The upright side of a connector box behind a robot's base. It ties the box together and is its only hold on the base.

- It stands on a floor plate 620 wide and 230 deep, with corners cut at 45° by 56 mm at the front and 40 at the rear. A frame of the same outline lies on top, 169.5 mm above the floor plate.
- Front: the base's flat face, with four M8 threads at ±150 across and 12 and 76 above the floor plate's top. Between them cables pass in a rubber grommet, 220 x 72, centred 44 up.
- Rear: open over 410 mm for a connector plate, held by four M5 screws at ±222 across, 19 and 155 up.
- Load: the box's own weight and the tug of cables. Dust must stay out.
- Yearly number: 400.

One strip of 2.5 mm steel, about 1.2 m long, goes round the whole box. Separate panels would need a welded, dust-tight seam at each corner; folded, the strip has none. Laser cutting and a press brake suit 400 a year, since neither needs a tool of its own.

The floor's cut corners turn four sharp bends into eight of 45°. The strip is folded from its ends inward. Its outside lies flush with the floor plate, where it is welded.

The two ends turn in across the rear and stop at ±205, which leaves the 410 mm opening and gives the connector plate's screws and seal a flange to lie on. The front has four 9 mm holes for the M8 screws and an opening of 226 x 78, 3 mm larger than the grommet on every side. All holes are cut in the flat strip before folding.

The model, in FreeCAD:

```python
"""Box wall.

The origin is the middle of the robot's base, level with its underside; x points forward and z up.
The floor plate's top lies at z = 68, and the base's flat face at x = -342.
"""

import math
import FreeCAD as App
import Part
from FreeCAD import Vector

FOAM_GAP = 2
CLEAR = {3: 3.4, 4: 4.5, 5: 5.5, 6: 6.6, 8: 9, 10: 11, 12: 13.5, 16: 17.5}
TUNNEL_X = -342
TUNNEL_Z = 112
TUNNEL = (-110, 110, -36, 36, 25)
SHEET, PLATE, BEND_R = 2.5, 6, 3  # what is tapped is plate
BOX_REAR, BOX_HALF, BOX_BOTTOM, BOX_TOP = -572, 310, 62, 248
BOX_FRONT_CHAMFER, BOX_REAR_CHAMFER, BOX_MOUTH = 56, 40, 205
PANEL_BOLT_Y = 222


def four_ways(points):
    return [(sx * x, sy * y) for sx, sy in ((1, 1), (-1, 1), (-1, -1), (1, -1)) for x, y in points]


BOX_BOLTS = four_ways([(150, 32)])


def box_plan(inset):
    """Corners of the connector box, from one edge of its rear opening round the front to the other."""
    slant = inset * math.tan(math.radians(22.5))
    half = [(BOX_REAR + inset, BOX_MOUTH), (BOX_REAR + inset, BOX_HALF - BOX_REAR_CHAMFER - slant), (BOX_REAR + BOX_REAR_CHAMFER + slant, BOX_HALF - inset),
            (TUNNEL_X - BOX_FRONT_CHAMFER - slant, BOX_HALF - inset), (TUNNEL_X - inset, BOX_HALF - BOX_FRONT_CHAMFER - slant)]
    return [(x, -y) for x, y in half] + half[::-1]


BOX_FLOOR_Z = BOX_BOTTOM + PLATE
BOX_RIM_Z = BOX_TOP - SHEET - FOAM_GAP - PLATE
PANEL_BOLTS = [(side * PANEL_BOLT_Y, z) for side in (1, -1) for z in (BOX_BOTTOM + 25, BOX_TOP - 25)]


def fold(outside, inside, z0, z1):
    """The sheet between two lines of corners, with its bends rounded."""
    points = [Vector(x, y, z0) for x, y in outside + inside[::-1]]
    face = Part.Face(Part.makePolygon(points + points[:1]))
    solid = face.extrude(Vector(0, 0, z1 - z0))
    for corners, radius in ((outside, BEND_R + SHEET), (inside, BEND_R)):
        bends = [Vector(x, y, (z0 + z1) / 2) for x, y in corners[1:-1]]
        edges = [e for e in solid.Edges if any((e.CenterOfMass - p).Length < 0.001 for p in bends)]
        solid = solid.makeFillet(radius, edges)
    return solid


def hole(x, y, z, d):
    """A drill along x through the sheet whose rear face lies at x."""
    return Part.makeCylinder(d / 2, SHEET + 2, Vector(x - 1, y, z), Vector(1, 0, 0))


wall = fold(box_plan(0), box_plan(SHEET), BOX_FLOOR_Z, BOX_RIM_Z)

y0, y1, z0, z1, corner = TUNNEL
grow = 3
tunnel = Part.makeBox(SHEET + 2, y1 - y0 + 2 * grow, z1 - z0 + 2 * grow,
                      Vector(TUNNEL_X - SHEET - 1, y0 - grow, TUNNEL_Z + z0 - grow))
tunnel = tunnel.makeFillet(corner + grow, [e for e in tunnel.Edges if e.BoundBox.XLength > 1])

holes = [hole(TUNNEL_X - SHEET, y, TUNNEL_Z + z, CLEAR[8]) for y, z in BOX_BOLTS]
holes += [hole(BOX_REAR, y, z, CLEAR[5]) for y, z in PANEL_BOLTS]

result = wall.cut([tunnel] + holes)
Part.show(result)
```
